On each side of a stone saw's head sit drives that need a cover against spray: a servo on the left, a milling spindle on the right. Design one cover for both sides. It closes the front and the outer side.

Measure from the head's vertical axis. The fork's cheek is a 25 mm plate from 180 to 205 out; its front edge is 190 ahead. A cross plate, 110 to 125 behind the axis, ends 498.5 out. Both edges can take M5 screws: the cheek's at 55 above and below mid-height, the cross plate's at 90. The spindle's clamp reaches 488 out and its slide 187 ahead, and the spindle drops out below.

The height available is 390 mm. Another cover begins above, and one behind the cross plate. 240 a year.

Front and outer side meet at one corner, so a single sheet with one fold covers both and has no seam facing the spray. It is 1.5 mm stainless 304, laser-cut and bent, and left bare.

The front wall is 320 mm wide. It reaches from 500 mm out to the cheek's inner face, and so covers the cheek's whole edge. The side wall is 316 mm long and stops 0.5 mm short of the cross plate's back, where the next cover begins. Inside, the spindle's slide has 3 mm in front, and its clamp about 10 at the side.

The height is 388 mm, 1 mm less than the space at each end. Top and bottom are open, so the spindle can drop.

Two 5.5 mm holes in each wall take the M5 screws. The pattern is symmetrical about mid-height, so the cover turns over to fit the other side.

The model, in OpenSCAD:

```openscad
// Head box. Front and outer wall; the origin lies on their corner and z runs to the back.

$fn = 96;
eps = 0.01;

function pm(size) = [-size, size];
function grid(xs, ys) = [for (x = xs, y = ys) [x, y]];

CLEAR_5 = 5.5;
PLATE = 25;
FORK_X = 205;
CHEEK_FRONT = -190;
CHEEK_X = FORK_X - PLATE;
BOX_X = 500;
BOX_Z = [900, 1290];
SKIN_T = 1.5;
BOX_FRONT_HOLES = pm(55);
BOX_SIDE_HOLES = pm(90);
WING_Y = [110, 125];
WING_MID = (WING_Y[0] + WING_Y[1]) / 2;

BOX_FRONT_SPOTS = grid([FORK_X - PLATE / 2 - BOX_X], BOX_FRONT_HOLES);
BOX_SIDE_SPOTS = grid(BOX_SIDE_HOLES, [WING_MID - CHEEK_FRONT + SKIN_T]);

function arc(centre, radius, from, to, steps = $fn / 4) =
    [for (i = [0:steps])
        let (a = from + (to - from) * i / steps)
        centre + radius * [cos(a), sin(a)]];

// The section of a sheet with its outer corner on the origin; the bend has one thickness inside.
module folded(width, depth, thickness) {
    centre = [-2 * thickness, 2 * thickness];
    polygon(concat(
        [[-width, 0]],
        arc(centre, 2 * thickness, -90, 0),
        [[0, depth], [-thickness, depth]],
        arc(centre, thickness, 0, -90),
        [[-width, thickness]]
    ));
}

module hole(diameter, z0, z1, spots) {
    for (spot = spots)
        translate([spot[0], spot[1], z0 - eps])
            cylinder(d = diameter, h = z1 - z0 + 2 * eps);
}

difference() {
    rotate([90, 0, 0])
        linear_extrude(height = BOX_Z[1] - BOX_Z[0] - 2, center = true)
            folded(BOX_X - CHEEK_X, WING_Y[1] - CHEEK_FRONT + SKIN_T - 0.5, SKIN_T);
    hole(CLEAR_5, 0, SKIN_T, BOX_FRONT_SPOTS);
    rotate([90, 0, 90])
        hole(CLEAR_5, -SKIN_T, 0, BOX_SIDE_SPOTS);
}
```
